The housing of a rented robot has a lift-off hood above a fixed lower cover. On one flank of each lobe a coloured panel is wanted that hides the joint between them. Datum: the robot's axis and shoulder plane; x along the lobe, z up.

- Both covers share one hollow flank, an upright cylinder of radius 840, on the lobe's -y side. Its axis stands 1,128 mm from the robot's, 60 degrees from x, and the slot's middle runs along that line.
- The lobe's other flank gets the mirror image of this panel.
- The open seam runs from z 62 to 63.
- The panel is fixed to the hood alone and comes off with it, straight up.
- It should also keep the hood's thin edge in line with the lower cover's.
- The flank ends at a slot, 37 mm from the slot's middle. At the front it ends at x 530, with a 130 mm round below; above, it slopes from z 205 at x 350 to z 117 at x 530.
- Orange, tough, easy to wipe; 300 a year and no mould.

A flat sheet bent to one curve needs no mould, only a simple form. ABS, 1.5 mm thick, is cut out on a router, then bent hot to the flank's hollow radius, less 0.1 mm for the adhesive tape. A laser would melt its edge and give off hydrogen cyanide. Coloured right through, it doesn't show scratches as paint would.

The panel reaches from z -35 to 162. The upper 99 mm are bonded to the hood. The lower 97 mm lap freely over the lower cover, which hides the seam and guides the hood's edge as it is set down. Lying outside, the lap stops that edge only from moving inward; the mirrored panel on the other flank keeps the hood from shifting the other way.

It starts 4 mm back from the slot's edge, so a passing arm or cloth doesn't catch it, and ends at x 485, which leaves the last 45 mm of seam in view. Its outline follows the flank's: a large 85 mm round at the lower front, 14 mm at the upper front, and 110 mm where the top begins to slope.

The part in build123d (millimetres):

```python
"""Drive side panel."""

import functools
import math
from build123d import *

LOBE_TURN = 60  # from an arm to the lobe that holds its drive
BOND = 0.2  # glue gap, on the diameter
WAIST_R = 288  # from the centre to the hollow of each side
SIDE_R = 840
TOP_Z = 205
PANEL_T = 1.5
PANEL_EDGE = 41  # from the middle of the slot
PANEL_OUTLINE = ((100, -35), (485, -35), (485, 93), (340, 162), (100, 162))
PANEL_RADII = (85, 14, 110)


def circle_points(diameter, count, start=0.0):
    """The places of a bolt circle."""
    turns = [math.radians(start + 360 * k / count) for k in range(count)]
    return [(diameter / 2 * math.cos(t), diameter / 2 * math.sin(t)) for t in turns]


def nearest(sketch, x, y):
    return sketch.vertices().sort_by_distance((x, y, 0))[0]


SIDE_CENTRE = circle_points(2 * (WAIST_R + SIDE_R), 1, LOBE_TURN)[0]


def panel_profile():
    with BuildSketch(Plane.XZ) as profile:
        Polygon(*PANEL_OUTLINE, align=None)
        for corner, radius in zip(PANEL_OUTLINE[1:], PANEL_RADII):
            fillet(nearest(profile, *corner), radius)
    return profile.sketch


@functools.cache
def make_idle_side_panel():
    """The other flank's panel, mirrored below for this one. Bonded to the hood, it laps over the lower cover and covers the seam; the pair holds the two covers in line."""
    off_slot = Vector(0, -1, 0).rotate(Axis.Z, LOBE_TURN)
    with BuildPart() as panel:
        with BuildSketch():
            with Locations(SIDE_CENTRE):
                Circle(SIDE_R - BOND / 2)
                Circle(SIDE_R - BOND / 2 - PANEL_T, mode=Mode.SUBTRACT)
        extrude(amount=TOP_Z, both=True)
        extrude(panel_profile(), amount=-WAIST_R, mode=Mode.INTERSECT)
        split(bisect_by=Plane(off_slot * PANEL_EDGE, z_dir=off_slot))
    return panel.part


with BuildPart() as panel:
    mirror(make_idle_side_panel(), Plane.XZ)

result = panel.part
```
